- Passes heat from compressed air to cold refrigerant tubes inside an air dryer. Six packs in a row per machine: 2,400 a year.
- Datum: the axis of a level steel barrel, bore 77.
- Six copper tubes run along the barrel on a 25 mm radius, 60° apart, two of them level with the axis. They are 7.94 outside when pushed through, and are then expanded to 8.18.
- Baffles 1 mm thick stand every 40 mm along the barrel; a pack fills the space between two.
- Each baffle is open beyond 29 from the axis, by turns below and above. The air must enter through one opening, cross the tubes and leave by the next.
- About 550 l/min of free air at 8 bar, cooled to a few degrees above zero. Water condenses and must run down.

The pack needs much surface in a short length, and good contact with the tubes. Plate fins do this: 14 of them, 0.2 mm thick, in 1050 aluminium for its conductivity. At 2,400 packs a year they are cut from strip and stacked on a fin press.

Each fin is a 76.5 mm disc, about 0.25 mm clear of the barrel, cut flat above and below to 58 mm. Those flats match the baffle openings, so the air spreads along the pack and then crosses between the fins.

The pitch is 2.7 mm, which leaves 2.5 mm for air and draining water. The pack is 35.3 mm long and fits between the baffles. Both sides of all fins give about 0.1 m².

Collars set the pitch. Their 8.1 mm holes let the tubes slide in with 0.16 mm of play, and grip once the tubes are expanded.

The model, in CadQuery:

```python
"""Evaporator fin pack. The barrel's axis is z, and y points up; the first fin lies on z = 0."""

import math
import cadquery as cq

FIN_T = 0.2
BARREL_BORE = 77
BAFFLE_PLAY = 0.6
CHILLER_FIN_H = 58
FINS_A_PASS = 14
COIL_PITCH = 25
COIL_FIN_PITCH = 2.7
COIL_HOLE = 8.1


def polar(radius, degrees):
    return radius * math.cos(math.radians(degrees)), radius * math.sin(math.radians(degrees))


CHILLER_AXES = [polar(COIL_PITCH, 60 * k - 60) for k in range(6)]  # in the order of the refrigerant's flow


def chiller_fin():
    """A disc that fits the barrel, cut back above and below to let the air by."""
    r, half = (BARREL_BORE - BAFFLE_PLAY) / 2, CHILLER_FIN_H / 2
    chord = math.sqrt(r**2 - half**2)
    # the side arcs are 0.1 under the disc's radius, with short tangent lines to the flats
    arc_r = r - 0.1
    centre = 0.1 * r / chord
    x, y = centre + arc_r * chord / r, arc_r * half / r
    return (
        cq.Workplane("XY")
        .moveTo(-chord, -half)
        .lineTo(chord, -half)
        .lineTo(x, -y)
        .threePointArc((centre + arc_r, 0), (x, y))
        .lineTo(chord, half)
        .lineTo(-chord, half)
        .lineTo(-x, y)
        .threePointArc((-centre - arc_r, 0), (-x, -y))
        .close()
        .extrude(FIN_T)
    )


def make_fin_pack(fin, tubes, count):
    """Stacked plate fins; a collar round each tube carries the heat and reaches to the next fin."""
    length = (count - 1) * COIL_FIN_PITCH + FIN_T
    pack = cq.Workplane("XY").pushPoints(tubes).circle(COIL_HOLE / 2 + FIN_T).extrude(length)
    for k in range(count):
        pack = pack.union(fin.translate((0, 0, k * COIL_FIN_PITCH)))
    bores = cq.Workplane("XY").pushPoints(tubes).circle(COIL_HOLE / 2).extrude(length)
    return pack.cut(bores)


result = make_fin_pack(chiller_fin(), CHILLER_AXES, FINS_A_PASS)
```
